Three surge arresters stand in a cable chamber, and they need a shelf that is also part of their path to earth.

Datum: the middle of the chamber's width, on the shelf's top face. The chamber's side walls are 2019 mm apart inside, and the shelf is welded to both. On it lies a copper earth bar, 1300 × 50 × 6 mm, 3.5 kg. M12 bolts pass through bar and shelf in one line: arresters at 0 and ±400 mm, the screens of three cables at −540 and ±180 mm, and at +540 mm the bar's own 50 mm² copper lead to the tank. Nuts are turned from below. A flat tie 10 mm thick comes from the tank and is welded to the shelf's tank side, between 10 and 20 mm below the top.

Each arrester weighs 4.2 kg. The bar must make good electrical contact. Damp outdoor air, 150 a year.

The load is small but the span is 2 m, so stiffness decides. Taken as hinged at both ends, a flat strip 100 × 5 mm would sag about 140 mm under itself, the bar and the arresters. Folding two 60 mm legs down from the same 100 mm top brings that to about 0.5 mm, and the stress to 11 MPa.

Mild steel sheet, 5 mm, is laser-cut with its seven 13.5 mm holes and folded twice. The open side faces down, so water runs off and a spanner reaches every nut. The tank-side leg gives the tie a flat face to weld to.

The shelf is 2019 mm long, to meet both side walls. It is painted after welding, except where the earth bar lies: that seat stays bare for contact. Bare steel under copper would soon rust in damp air, so the seat is brushed clean and coated with contact grease just before the bar is bolted down.

The part in OpenSCAD (millimetres):

```openscad
// Arrester shelf. z = 0 is at the tips of the legs; the top face, the brief's datum, lies at z = 60.

$fn = 96;

CLEAR_12 = 13.5;
TANK_W = 810;
BAY_D = 375;
TOP_W = TANK_W + BAY_D;
SHEET = 3;
FLARE = 420;
CHAMBER_W = TOP_W + 2 * FLARE;
SHELF = [100, 60, 5];
SCREEN_XS = [-540, -180, 180, 540];
HV_PITCH = 400;
eps = 0.1;

function row(count, pitch, middle = 0) =
    [for (k = [0 : count - 1]) middle + (k - (count - 1) / 2) * pitch];

CHAMBER_SPAN = CHAMBER_W - 2 * SHEET;
EARTH_BAR_HOLES = concat(row(3, HV_PITCH), SCREEN_XS);

wide = SHELF[0];
deep = SHELF[1];
thick = SHELF[2];

// A rectangle from y = low to y = high, with its upper corners rounded.
module round_topped(wide, low, high, radius) {
    hull() {
        translate([-wide / 2, low])
            square([wide, high - radius - low]);
        for (side = [-1, 1])
            translate([side * (wide / 2 - radius), high - radius])
                circle(radius);
    }
}

// The section of a folded channel that stands on the tips of its legs.
module u_section(wide, deep, thick, radius) {
    difference() {
        round_topped(wide, 0, deep, radius + thick);
        round_topped(wide - 2 * thick, -eps, deep - thick, radius);
    }
}

difference() {
    rotate([90, 0, 90])
        linear_extrude(CHAMBER_SPAN, center = true)
            u_section(wide, deep, thick, thick);
    for (x = EARTH_BAR_HOLES)
        translate([x, 0, deep - thick - eps])
            cylinder(d = CLEAR_12, h = thick + 2 * eps);
}
```
